Join a webbing strap to a wire buckle for good. The webbing is 10 wide and 1.2 thick, and too bulky to fold round the wire itself. The buckle's bar is 1.2 mm wire, straight for 9.4 mm, with a joint in its middle that could snag fingers or webbing and so wants covering. The buckle must still swing freely on the joint.

Taking the bar's centre as datum, the webbing can start 1 mm away. The strap pulls with 60 N at worst, in a crash, and it's handled many times a day beside a drone's battery. Nothing hard or sharp, please. 200 a year.

Thin leather folds tightly, wears well in the hand and can be sewn, so the joint is a 0.6 mm strip folded double round the bar. It is cut from the flat at the webbing's 10 mm width; the soft edges give where they run 0.3 mm on to the wire's bends.

Wire and webbing are both 1.2 thick. The two layers therefore run straight from the bar on to both faces of the webbing, and the whole is only 2.4 mm thick. The fold covers the joint in the wire, and the buckle turns in it like a hinge.

The pull is shared by two layers: 60/(2 × 10 × 0.6) = 5 MPa, which is modest for leather. The stitches are the weaker point, so the tab reaches 10.5 mm from the bar. It overlaps the webbing by 9.5 mm, enough for a box of stitching clear of every edge. The seam's strength should be checked with a pull test.

The part in CadQuery (millimetres):

```python
"""Buckle tab. Leather folded round the buckle's bar, which lies along y, and sewn to both faces of the webbing, which runs along x."""

import cadquery as cq

STRAP_W = 10
STRAP_T = 1.2
TAB_T = 0.6
TAB_L = 10.5

r_in = STRAP_T / 2
r_out = r_in + TAB_T

tab = (
    cq.Workplane("XZ")
    .moveTo(TAB_L, r_out)
    .lineTo(0, r_out)
    .threePointArc((-r_out, 0), (0, -r_out))
    .lineTo(TAB_L, -r_out)
    .lineTo(TAB_L, -r_in)
    .lineTo(0, -r_in)
    .threePointArc((-r_in, 0), (0, r_in))
    .lineTo(TAB_L, r_in)
    .close()
    .extrude(STRAP_W / 2, both=True)
)

result = tab
```
